Two half shells enclose a homogeniser's motor and form its handle, which drops into a holder of 38.3 x 36.3 mm; this is the rear half, without keys, and 2,000 are needed a year. From the handle's axis and lower end, the metal nose, 28 mm across, has a neck of 24 mm, 2.4 mm wide, at the very bottom and a 3.3 mm hole facing the rear at 7 mm; the 22 mm motor lies from 13 to 79 mm; and at 188 mm the cord leaves through a hexagon neck, 7.5 mm across flats and 2 mm long, above an 11 mm flange. The front half takes 2.2 x 9.5 mm screws 14.8 mm to either side, at 23 and 136 mm, and its tongues reach 1.5 mm in behind the wall; the motor's torque peaks at 0.03 N·m, and hands and drops of solvent touch the outside.

The shell has to grip nose, motor and cord as the two halves close, with no other fixings. It is a PBT moulding, 38 mm wide, 18 mm deep and 188 mm long with a 2 mm wall, parted at the joint so that everything draws one way. ABS would shrink less, but drops of a solvent such as methanol can craze and crack it, above all where the screws stress it; PBT withstands them. The front half meets the same drops and holds the same screws, so its designer is asked to make it of PBT too. Unfilled PBT shrinks by about 1.5 to 2%, which is 3 to 4 mm over the length, so the mould's cavity is cut larger by the chosen grade's figure. The model below has the finished sizes.

Each end wall has half an opening. The lower one, 24 mm round, sits in the nose's neck and carries the pull of the tool. The upper one is half a hexagon, so the cord can't twist, and the flange inside takes a pull.

A round nose could still turn. A 3.25 mm peg on the back wall enters its hole; 0.03 N·m at about 12.5 mm is only 2.4 N.

Two 1.2 mm ribs, cut out to the motor's 22 mm, steady it at 35 and 67 mm. Four 7 mm bosses let the screw heads sink to 2.5 mm from the joint, which leaves 7 mm of each screw for the front half.

The part in build123d (millimetres):

```python
"""Rear shell, a PBT moulding at its finished size: x across, y up the handle from its lower end at y = 89, z toward the front half, with the joint at z = 0."""

import math
from build123d import *

SUB, KEEP = Mode.SUBTRACT, Mode.INTERSECT
DRAFT = 1
FINE_DRAFT = 0.6  # screw bosses, their bores and the peg
BODY_W, BODY_D, BODY_LOW, BODY_TOP, BODY_T, BODY_EDGE = 38, 36, 89, 277, 2, 4.5
BODY_SCREWS = [(s * 14.8, z) for s in (-1, 1) for z in (112, 225)]
CORD_NECK = 7.5
MOTOR_Z = 102
MOTOR_D = 22
MOTOR_L = 66
NOSE_NECK = 24
NOSE_PEG = 96


def tan(degrees):
    return math.tan(math.radians(degrees))


def polar(radius, degrees):
    return radius * math.cos(math.radians(degrees)), radius * math.sin(math.radians(degrees))


def turn(outside, inside=None, mode=Mode.ADD):
    """A body of revolution about z from its (diameter, z) corners, outside and inside, each listed upward."""
    inside = inside or [(0, outside[0][1]), (0, outside[-1][1])]
    if inside[0][0] == 0 and inside[0][1] != outside[0][1]:
        inside = [(0, outside[0][1]), *inside]
    corners = list(dict.fromkeys((d / 2, z) for d, z in [*outside, *inside[::-1]]))
    with BuildPart(mode=Mode.PRIVATE) as ring:
        with BuildSketch(Plane.XZ):
            Polygon(*corners, align=None)
        revolve(axis=Axis.Z)
    add(ring.part, mode=mode)


def post(d, root, tip, draft=0, at=(0, 0), mode=Mode.ADD):
    """A round boss or hole that is d across at the height root and narrows toward tip."""
    ends = sorted([(d, root), (d - 2 * abs(tip - root) * tan(draft), tip)], key=lambda end: end[1])
    with Locations(at):
        turn(ends, mode=mode)


def slab(wide, long, root, tip, radius=0, draft=0, at=(0, 0), mode=Mode.ADD):
    """A block or pocket that is wide x long at the height root and narrows toward tip."""
    with BuildPart(mode=Mode.PRIVATE) as block:
        with BuildSketch(Plane.XY.offset(root)) as plan, Locations(at):
            RectangleRounded(wide, long, radius) if radius else Rectangle(wide, long)
        face = plan.sketch.face().moved(Pos(0, 0, root - plan.sketch.face().center().Z))
        extrude(face if tip > root else -face, abs(tip - root), taper=draft)
    add(block.part, mode=mode)


def prism(corners, start, end, plane=Plane.XY, mode=Mode.ADD):
    """A polygon on a plane, drawn out along the plane's normal from start to end."""
    with BuildPart(mode=Mode.PRIVATE) as block:
        with BuildSketch(plane.offset(start)):
            Polygon(*corners, align=None)
        extrude(amount=end - start, dir=plane.z_dir)
    add(block.part, mode=mode)


def hexagon(across, low, high, mode=Mode.ADD):
    prism([polar(across / math.sqrt(3), 60 * k) for k in range(6)], low, high, mode=mode)


def shell_body(side, inset=0):
    """One half of the handle, toward +z or -z."""
    with BuildPart() as body:
        slab(BODY_W - 2 * inset, BODY_TOP - BODY_LOW - 2 * inset, 0, side * (BODY_D / 2 - inset), BODY_EDGE + 1 - inset, DRAFT, (0, (BODY_TOP + BODY_LOW) / 2))
        fillet(body.edges().group_by(Axis.Z)[-1 if side > 0 else 0], BODY_EDGE - inset)
    return body.part


def half_shell(side):
    """The wall, the cradles of the motor and the bosses that both halves have."""
    with BuildPart() as inner:
        for y in (MOTOR_Z + 22, MOTOR_Z + 54):
            slab(BODY_W, 1.2, 0, side * BODY_D / 2, draft=-0.5, at=(0, y))
        with Locations(Rot(-90, 0, 0)):
            post(MOTOR_D, MOTOR_Z, MOTOR_Z + MOTOR_L, mode=SUB)
        for at in BODY_SCREWS:
            post(4.8 if side > 0 else 7, 0, side * BODY_D / 2, -FINE_DRAFT, at)
        add(shell_body(side, BODY_T / 2), mode=KEEP)
    with BuildPart() as shell:
        add(shell_body(side))
        add(shell_body(side, BODY_T), mode=SUB)
        add(inner.part)
        with Locations(Rot(-90, 0, 0)):
            post(NOSE_NECK, BODY_LOW - 1, BODY_LOW + 5, mode=SUB)
            hexagon(CORD_NECK, BODY_TOP - 4, BODY_TOP + 1, SUB)
    return shell.part


with BuildPart() as shell:
    add(half_shell(-1))
    post(3.25, 1 - BODY_D / 2, -11, FINE_DRAFT, (0, NOSE_PEG))  # keeps the nose from turning
    for at in BODY_SCREWS:
        post(4.5, -2.5, -BODY_D / 2, -FINE_DRAFT, at, SUB)
        post(2.5, -3, 0, at=at, mode=SUB)

result = shell.part
```
